This is the main structure of a four-rotor camera drone that floats when it ditches; everything bolts to it. Datum: its centre, nose toward -y.

1. Underneath, four motors at (±115, ±115), each with M3 threads on a 19 mm circle, on the x and y directions. A screw head on each motor's axis must be reachable from above.
2. Each motor pushes up with 18 N. Its 178 mm propeller turns below, so cover the discs as little as possible.
3. On top, two foam floats, 50 mm across and 222 long, along y at x = ±110. Straps 20 mm wide pass round them at y = -64 and 58.
4. M3 posts: above at (±24, -27.5) and (±23, 20.5); below at (±20.5, ±39.5).
5. Circuit boards above and below on a 30.5 mm square, with M3 press nuts for 4.2 mm holes. Water must drain between them.
6. Two dampers with 6 mm necks at (±8, -93.5); two 2.9 mm tapping screws at (±10, 33); a 14 x 7 mm cable grommet at (0, -26.5).
7. 300 a year.

One flat plate takes all these patterns without a joint, so I rout it from 5 mm phenolic laminate, which salt water does not corrode. Diagonal arms run straight from the waist to the motors. They are 7.8 mm wide, and with a lever of about 120 mm the root sees 18 x 120 / (7.8 x 25 / 6) = 66 MPa, against roughly 100 for the laminate. They are soft: at 7 GPa the tip rises about 18 mm at full thrust, which has to be tested before release.

Each float rests with its ends on the motor pads. Two 5 mm rails run beneath it, and its straps pass round the pair: through the side window and outside the plate. Bowed braces 5.5 mm wide tie the motors across the front and rear. The remaining area over the discs is cut away. An 18 mm square opening drains the boards, and a 7 mm hole at each motor reaches its screw. Inner corners have 2 mm radius or more, so a 3 mm cutter does the whole outline. The top edges get a 0.5 mm chamfer.

The model, in CadQuery:

```python
"""Frame."""

import cadquery as cq

M3_CLEAR = 3.2
SIDES = (-1, 1)
CORNERS = [(-1, -1), (1, -1), (1, 1), (-1, 1)]  # front left, front right, rear right, rear left, as seen from the front
FRAME_T = 5
EDGE_CHAMFER = 0.5
MOTOR_AT = 115  # from the centre, both ways: 325 diagonal
FRAME_X, FRAME_Y, FRAME_R = 130, 129, 8
ARM = 5.5  # half an arm's width, measured along x
WAIST = 27.5
RAIL_W, RAIL_SPAN = 5, 40
BRACE_Y, BRACE_W, BRACE_R = 112.5, 5.5, 630
CROSS_BAR = (50, 56)
MOTOR_BOLTS, MOTOR_VENT = 19, 7  # 28xx motor foot: four M3 on a 19 circle
STACK = 30.5  # standard board pattern
PRESS_NUT_HOLE = 4.2
HARNESS_SLOT_Y, HARNESS_SLOT = -26.5, (14, 7, 3)
UPPER_POSTS = [(-24, -27.5), (24, -27.5), (23, 20.5), (-23, 20.5)]
LOWER_POSTS = [(20.5 * i, 39.5 * j) for i, j in CORNERS]
STACK_HOLES = [(STACK / 2 * i, STACK / 2 * j) for i, j in CORNERS]
NOSE_HOLES, NOSE_HOLE_D = [(8 * i, -93.5) for i in SIDES], 6  # for the necks of the nose dampers
HOLDER_HOLES = [(10 * i, 33) for i in SIDES]
MOTOR_BOLT_HOLES = [
    (MOTOR_AT * i + MOTOR_BOLTS / 2 * dx, MOTOR_AT * j + MOTOR_BOLTS / 2 * dy)
    for i, j in CORNERS
    for dx, dy in [(1, 0), (0, 1), (-1, 0), (0, -1)]
]


def rounded(corners, within=None, outside=None):
    """A plate through (x, y, corner radius), trimmed to or by other plates."""
    plate = cq.Workplane("XY").polyline([c[:2] for c in corners]).close().extrude(FRAME_T)
    if within is not None:
        plate = plate.intersect(within)
    if outside is not None:
        plate = plate.cut(outside)
    for x, y, radius in corners:
        if radius:
            corner = cq.selectors.NearestToPointSelector((x, y, FRAME_T / 2))
            plate = plate.edges("|Z").edges(corner).fillet(radius)
    return plate


def rounded_rect(width, height, radius):
    """A centred rectangular plate with rounded corners."""
    return cq.Workplane("XY").rect(width, height).extrude(FRAME_T).edges("|Z").fillet(radius)


def disc(y, radius):
    """A round plate centred on the y axis."""
    return cq.Workplane("XY").center(0, y).circle(radius).extrude(FRAME_T)


def both_sides(half):
    """The corners of a right half, followed by their mirror images."""
    return half + [(-x, y, r) for x, y, r in reversed(half)]


inner_rail, outer_rail = FRAME_X - RAIL_SPAN, FRAME_X - RAIL_W
bows = [j * (BRACE_Y + BRACE_R) for j in SIDES]
braces = [disc(bow, BRACE_R + BRACE_W) for bow in bows]
scallop = rounded([(-115.5, -133, 0), (115.5, -133, 0), (104, -112, 0), (-104, -112, 0)], within=disc(bows[0], BRACE_R))
nose_window = rounded([(14, -BRACE_Y + 4, 6), (116, -116 - ARM, 4.5), (26.5, -26.5 - ARM, 5)], outside=braces[0])
side_window = rounded([(WAIST, ARM - WAIST, 12), (inner_rail, ARM - inner_rail, 5), (inner_rail, inner_rail - ARM, 5), (WAIST, WAIST - ARM, 12)])
rail_end = [(inner_rail + RAIL_W, inner_rail + RAIL_W - ARM, 4), (105, 105 - ARM, 6), (118, 105 - ARM, 4), (outer_rail, 116, 2)]
rail_window = rounded(rail_end + [(x, -y, r) for x, y, r in reversed(rail_end)])
tail_window = rounded([(20.5, CROSS_BAR[0], 2), (CROSS_BAR[0] - ARM, CROSS_BAR[0], 2), (27, 27 + ARM, 2.5)])
rear_window = rounded(both_sides([(CROSS_BAR[1] - ARM, CROSS_BAR[1], 12), (116, 116 + ARM, 4.5)]), outside=braces[1])

frame = (
    rounded_rect(2 * FRAME_X, 2 * FRAME_Y, FRAME_R)
    .cut(scallop)
    .cut(scallop.rotate((0, 0, 0), (0, 0, 1), 180))
    .edges("|Z")
    .filter(lambda e: 100 < abs(e.Center().x) < 115)
    .fillet(4)
)
for window in (nose_window, side_window, rail_window, tail_window):
    frame = frame.cut(window).cut(window.mirror("YZ"))
frame = (
    frame.cut(rear_window)
    .cut(rounded_rect(18, 18, 4))  # drains the board bay
    .cut(rounded_rect(*HARNESS_SLOT).translate((0, HARNESS_SLOT_Y, 0)))
    .faces(">Z")
    .edges()
    .chamfer(EDGE_CHAMFER)
)
frame = (
    frame.faces(">Z")
    .workplane(origin=(0, 0, 0))
    .rarray(2 * MOTOR_AT, 2 * MOTOR_AT, 2, 2)
    .hole(MOTOR_VENT)
    .pushPoints(MOTOR_BOLT_HOLES)
    .hole(M3_CLEAR)
    .pushPoints(UPPER_POSTS + LOWER_POSTS + HOLDER_HOLES)
    .hole(M3_CLEAR)
    .pushPoints(NOSE_HOLES)
    .hole(NOSE_HOLE_D)
    .pushPoints(STACK_HOLES)
    .hole(PRESS_NUT_HOLE)
)

result = frame
```
